We need a seal between a drone's canopy and the flat plate it drops over, to keep drizzle out and stop rattling. 100 a year.

Datum is the hub's centre. Draw an outline with two corners for each of six arms (at 30, 90, 150 degrees and so on), 163 mm out and 35 mm to either side, and one corner at radius 153 mm midway between arms. Round them 16 and 150 mm. At the plate's top face, the canopy's inner wall runs 4.8 mm inside that outline and the plate's edge 7 mm inside it. The wall tapers 3 degrees, wider below, and its rim ends 63 mm under the plate's top. At each arm the wall has a notch 40 mm wide, open below, whose round top ends 4 mm under the plate's top.

Screw heads on the plate reach 146.8 mm out along each arm. The canopy comes off often, straight up; the seal stays on the plate.

The seal has to close a gap of 2.2 mm between plate edge and canopy, all the way round, and let the canopy slide. A flat ring of soft foam does that without a groove or a moulded profile. It is laser-cut from 3 mm sheet, since an outline like this needs no tool that way.

Its outer edge runs 2.9 mm inside the master outline, so the canopy's wall squeezes it by 1.9 mm. Because the wall tapers, the canopy drops freely at first and touches the foam only over its last 39 mm or so. At the six arms the notches take that lead-in away. There the notch's top edge comes straight down on the foam in the last 7 mm, where the foam stands 1.7 mm out past the wall's inner face, and it can fold the foam down or tear it. So the foam has to be tucked in behind the wall at each notch, with a blunt strip, as the canopy goes down.

The ring is 10 mm wide. It overhangs the plate by 4.1 mm, which leaves 5.9 mm to stick down. Its inner edge stays 3.3 mm clear of the screw heads, so they can be reached with the seal in place.

The model, in FreeCAD:

```python
"""Canopy gasket. The hub's axis is z, and z = 0 is the plate's top, where the gasket lies."""

import math
import FreeCAD as App
import Part
from FreeCAD import Vector

ARM_ANGLES = (30, 90, 150, 210, 270, 330)  # degrees from x
ARM_Z = 522  # arm axes above the ground
LOBE, LOBE_WIDTH, LOBE_CORNER = 163, 70, 16  # the hub's outline has a lobe for each arm
WAIST, WAIST_BLEND = 153, 150  # and a shallow waist between two lobes
CANOPY_RIM = 483
CANOPY_WALL, CANOPY_DRAFT = 1.5, 3
PLATE_GAP = 44
UPPER_PLATE = 2
HUB_CEILING = ARM_Z + PLATE_GAP / 2
HUB_TOP = HUB_CEILING + UPPER_PLATE
GASKET_THICK, GASKET_WIDTH, GASKET_SQUEEZE = 3, 10, 1.9


def polar(radius, angle):
    return radius * math.cos(math.radians(angle)), radius * math.sin(math.radians(angle))


def turned(point, angle):
    c, s = polar(1, angle)
    return point[0] * c - point[1] * s, point[0] * s + point[1] * c


def hub_outline(inset):
    corners = [Vector(*p) for a in ARM_ANGLES for p in (turned((LOBE, -LOBE_WIDTH / 2), a), turned((LOBE, LOBE_WIDTH / 2), a), polar(WAIST, a + 30))]
    arcs = []  # start, middle and end of the arc at each corner
    for i, corner in enumerate(corners):
        before = (corner - corners[i - 1]).normalize()
        after = (corners[(i + 1) % len(corners)] - corner).normalize()
        inward = Vector(0, 0, 1).cross(before + after).normalize()
        half = before.getAngle(after) / 2
        if i % 3 == 2:  # every third corner is a waist, which bends the other way
            radius, side = WAIST_BLEND + inset, -1
        else:
            radius, side = LOBE_CORNER - inset, 1
        tip = corner + inward * (inset / math.cos(half))
        reach = radius * math.tan(half)
        middle = tip + inward * (side * radius * (1 / math.cos(half) - 1))
        arcs.append((tip - before * reach, middle, tip + after * reach))
    edges = []
    for i, (start, middle, end) in enumerate(arcs):
        edges.append(Part.Arc(start, middle, end).toShape())
        edges.append(Part.LineSegment(end, arcs[(i + 1) % len(arcs)][0]).toShape())
    return Part.Face(Part.Wire(edges))


inset = CANOPY_WALL + (HUB_TOP - CANOPY_RIM) * math.tan(math.radians(CANOPY_DRAFT)) - GASKET_SQUEEZE
gasket = hub_outline(inset).extrude(Vector(0, 0, GASKET_THICK))
gasket = gasket.cut(hub_outline(inset + GASKET_WIDTH).extrude(Vector(0, 0, GASKET_THICK)))

result = gasket
Part.show(result)
```
